Three cables must cross an empty, watertight compartment in an aluminium boat hull without letting water from one end space into the other, or into the compartment itself.

Take the fore face of the forward bulkhead as datum. The aft face of the after bulkhead is 564.4 mm behind it. Both are 1.5 mm aluminium sheet, can be welded to, and will be holed to suit your part.

The cables are two of 7 mm and one of 5 mm. At each end a split rubber plug seals round them. It goes 16 mm in and needs at least 3 mm of rubber outside every cable and 7 mm between them. The end must stand clear of the bulkhead by enough for a weld and for fitting the plug. A flooded space puts less than 0.3 m of water on it. Quantity: 24 a year.

A plain round tube does the whole job, because it welds to both bulkheads and gives a rubber plug an even bore to seal in.

The cables set the size. Two 7 mm cables side by side with 7 mm between them, and the 5 mm one below, reach 11.1 mm from the axis. A tube of 31.75 mm with a 1.588 mm wall has a bore radius of 14.3 mm, which leaves 3.2 mm of rubber outside them. The water pressure is negligible, and the wall is close to the bulkheads' 1.5 mm, so both sides of the weld heat alike.

The length is 564.4 mm plus 10 mm beyond each bulkhead, 584.4 mm in all. That gives room for the bead and keeps the plug's lip off it. 6063-T6 is a usual alloy for thin round tube and welds to the sheet. Sawing to length is the only operation.

The part in CadQuery (millimetres):

```python
"""Conduit. z runs aft from its fore end, which is 10 mm ahead of the forward bulkhead's fore face."""

from math import cos, radians, sqrt
import cadquery as cq

SKIN = 1.52
FLARE = 20
HALF_BEAM = 180
STEM_X, BOW_R = 17, 2100
AFT_START = 1200
STERN_R = 3200
BULKHEAD_X = 750
CONDUIT_D = 31.75
CONDUIT_WALL = 1.588
CONDUIT_OVER = 10
BOW_END = STEM_X + sqrt(BOW_R**2 - (BOW_R - HALF_BEAM * cos(radians(FLARE))) ** 2)
BULKHEAD_SAG = BOW_R - sqrt(BOW_R**2 - (BOW_END - BULKHEAD_X) ** 2)
BULKHEAD_XS = BULKHEAD_X, AFT_START + sqrt(STERN_R**2 - (STERN_R - BULKHEAD_SAG) ** 2) - SKIN  # the aft one stands where the same plate fits

result = (
    cq.Workplane("XY")
    .circle(CONDUIT_D / 2)
    .circle(CONDUIT_D / 2 - CONDUIT_WALL)
    .extrude(BULKHEAD_XS[1] - BULKHEAD_XS[0] + SKIN + 2 * CONDUIT_OVER)
)
```
